- Four arm roots meet around the centre of a quadcopter body, between two flat plates 3.5 mm apart. This part fills the space between them and takes inward knocks.
- Datum: frame centre. The quarter at +x, +y is given; the others mirror it.
- Root faces: x = 4.5 from y = 10.3 to 13.2; y = 4.8 from x = 8.5 to 13.7; and a slanted end joining (4.5, 10.3) to (8.5, 4.8).
- The slanted end has a 2.2 mm slot, square to it, leading to a 2 mm post at (10, 10).
- Roots slide in and out along their slots.
- Cable ties pass at x = ±12.9 and beyond. On the centre line the upper plate ends at y = -14.6 and the lower one at y = 14.6.
- Load: 61 N inward along one arm.
- Quantity: 1,200 a year.

Everything here happens in one plane, so a flat routed piece is enough. It is phenolic laminate, 3.5 mm thick to match the gap.

The outline is a cross, 23 × 24 mm, following the root faces with 0.1 mm play. It stops at x = 11.5, which leaves 1.4 mm to the cable ties.

A tongue 2 mm wide and 2 mm long enters each root's slot and steadies the root sideways. It ends 2.4 mm from the post's axis, so it never touches the post.

If the slanted end alone takes the knock, about 5 mm² of flat remains within the roots' rounded and chamfered edges: 61 / 5 = 12 MPa, which the laminate bears easily. Inner corners of 0.8 mm radius suit a 1.5 mm cutter. A 6 mm hole goes through the middle. The edges are left without chamfers, since the part lies wholly within the plates' outlines.

The part in CadQuery (millimetres):

```python
"""Key. The cross between the arm roots, with a tongue for each root's notch"""

import math
import cadquery as cq

ARM_ANGLE = 36
ARM_T = 3.5
M2_CLEAR = 2.2
SMALL_PATTERN = 20
INNER_SCREW = (SMALL_PATTERN / 2, SMALL_PATTERN / 2)
ROOT_X, ROOT_Y, ROOT_END = 4.5, 4.8, 4.3  # the faces that bear on the key, and the end's distance from the stack post
KEY_PLAY, KEY_X, KEY_Y, KEY_TONGUE, KEY_HOLE = 0.1, 11.5, 12, 2, 6


def quartered(quarter):
    half = [(x, -y) for x, y in reversed(quarter)] + quarter
    return half + [(-x, y) for x, y in reversed(half)]


def by_notch(along, aside):
    c, s = math.cos(math.radians(ARM_ANGLE)), math.sin(math.radians(ARM_ANGLE))
    return (INNER_SCREW[0] + along * c - aside * s, INNER_SCREW[1] + along * s + aside * c)


def root_end(play):
    """Where the root's square end meets its two flanks, in the frame's coordinates."""
    c, s = math.cos(math.radians(ARM_ANGLE)), math.sin(math.radians(ARM_ANGLE))
    reach = INNER_SCREW[0] * c + INNER_SCREW[1] * s - ROOT_END - play
    x, y = ROOT_X - play, ROOT_Y - play
    return (x, (reach - x * c) / s), ((reach - y * s) / c, y)


def key_outline():
    half, seat = M2_CLEAR / 2 - KEY_PLAY, -ROOT_END - KEY_PLAY
    heel, toe = root_end(KEY_PLAY)
    tongue = [by_notch(seat, -half), by_notch(seat + KEY_TONGUE, -half), by_notch(seat + KEY_TONGUE, half), by_notch(seat, half)]
    return quartered([(KEY_X, toe[1]), toe, *tongue, heel, (heel[0], KEY_Y)])


key = (
    cq.Workplane("XY")
    .polyline(key_outline())
    .close()
    .extrude(ARM_T)
    # the roots' corners and the tongues
    .edges("|Z exc (>X or <X or >Y or <Y)")
    .fillet(0.8)
    # the ends of the cross
    .edges("|Z and (>X or <X or >Y or <Y)")
    .fillet(1)
    .faces(">Z")
    .workplane(origin=(0, 0, ARM_T))
    .hole(KEY_HOLE)
)

result = key
```
